Please design the piece that passes the thrust between a steel rod and a ceramic plunger in a sea-water pump.

The rod ends in a flat face, 31 mm across, with a 21.94 mm spigot standing out of its middle. The plunger is an alumina tube, 55 mm outside and 22 mm in the bore, that slides over the spigot. Its flat rear face must end up 3 mm ahead of the rod's face. A stud pulls the two together.

Directly behind, round the rod's 31 mm neck, sits a soft rubber slinger, 60 mm across and 4 mm thick. It mustn't creep forward along the neck.

The thrust is 19.7 kN, 650 times a minute. Leaked salt water wets everything here. The bore round this spot is 64 mm. We need 900 a year.

Ceramic dislikes a small, hard contact, so the thrust should spread before it reaches the plunger. Through a 3 mm washer it widens at about 45°, from the rod's 31 mm face to some 37 mm. That gives 19,700 / 677 mm² = 29 MPa on the alumina, against 55 MPa on the rod's own face.

The outside is 50 mm. That is wider than the thrust needs, but it backs most of the rubber slinger's width and stops it from creeping forward. It also stays inside the plunger's 55 mm, so it adds nothing to what must clear the bore.

The hole is 22.5 mm: it passes the spigot freely and leaves the centring to the plunger.

Salt water rules out plated steel, whose coating would wear through under a pulsing load. It is turned from 316 stainless, with both faces flat and parallel.

CAD program (FreeCAD, mm):

```python
"""Plunger washer."""

import FreeCAD as App
import Part
from FreeCAD import Vector

KEYHOLE_D = 50
KEYHOLE_T = 3
PLUNGER_BORE = 22

d = KEYHOLE_D
bore = PLUNGER_BORE + 0.5
thickness = KEYHOLE_T

washer = Part.makeCylinder(d / 2, thickness).cut(Part.makeCylinder(bore / 2, thickness))

result = washer
Part.show(result)
```
